A rotary tap switch hangs behind the front wall of a transformer's case on a threaded bush, and this lid joins the switch's round housing to the bush and keeps the whole switch from turning when the knob is forced with 1.2 N m. From the bush's axis, the housing has a rim of 24.5 mm radius and two ears of 5 mm radius at 30 mm either side with M3 screws; the bush has a 9 mm spigot to be riveted into the lid, and its collar holds the lid 3 mm behind the wall. The wall is 0.91 mm thick and has a slot 7.8 mm wide and 2.4 mm high, its ends rounded to 3.9 mm radius, 28 mm above the axis; greased sliders run against the lid's inner face, and 3,000 are needed a year.

The lid is a flat plate with one bent tab, so at 3,000 a year I laser-cut it from 1.52 mm mild steel and need no die. It is zinc plated.

The outline follows the housing's rim and ears, with 5 mm radii where they meet, so the plate closes the housing completely and gives the sliders a flat face to run on. A 9.1 mm hole takes the bush's spigot, and two 3.4 mm holes take the screws.

The tab stands 28 mm above the axis and is 7 mm wide. It crosses the 3 mm gap and ends flush with the wall's outer face, so nothing projects. In the slot it has about 0.3 mm of play a side. It takes 1.2 N m / 28 mm = 43 N; over the 3.5 mm from lid to wall that bends it with only 12 MPa. It also twists the tab's flat root, 4.2 mm from the force, with about 39 MPa of shear; mild steel yields in shear at 80 MPa or more, so the nut's friction isn't needed to hold the switch.

The part in OpenSCAD (millimetres):

```openscad
// Selector lid. Its tab enters the front wall and keeps the selector from turning.

$fn = 96;

M3_CLEAR = 3.4;
SHEET = 0.91;
COLLAR_H = 3;
SPIGOT_D = 9;
LID_T = 1.52;
LID_BEND = 1.5;
LID_TAB_W = 7;
LID_TAB_Y = 28;
HOUSING_R = 24.5;
EAR_X = 30;
EAR_R = 5;
EAR_FILLET = 5;

function arc(centre, r, from, to, steps = $fn / 4) =
    [for (i = [0:steps])
        let (a = from + (to - from) * i / steps)
        centre + r * [cos(a), sin(a)]];

// Section of the tab: a sheet with the inside radius LID_BEND.
module bent_tab() {
    outer_r = LID_BEND + LID_T;
    outer_y = LID_TAB_Y + LID_T / 2;
    top = LID_T + COLLAR_H + SHEET;
    centre = [outer_y - outer_r, outer_r];

    polygon(concat(
        [[HOUSING_R - 1, 0]],
        arc(centre, outer_r, -90, 0),
        [[outer_y, top], [outer_y - LID_T, top]],
        arc(centre, LID_BEND, 0, -90),
        [[HOUSING_R - 1, LID_T]]
    ));
}

module lid_plate() {
    difference() {
        // Fillets the inner corners between the disc and the ears.
        offset(r = -EAR_FILLET) offset(delta = EAR_FILLET) {
            circle(HOUSING_R, $fn = 192);
            hull()
                for (x = [-EAR_X, EAR_X])
                    translate([x, 0]) circle(EAR_R);
        }
        circle(SPIGOT_D / 2 + 0.05);
        for (x = [-EAR_X, EAR_X])
            translate([x, 0]) circle(M3_CLEAR / 2);
    }
}

union() {
    linear_extrude(LID_T) lid_plate();
    rotate([90, 0, 90])
        linear_extrude(LID_TAB_W, center = true) bent_tab();
}
```
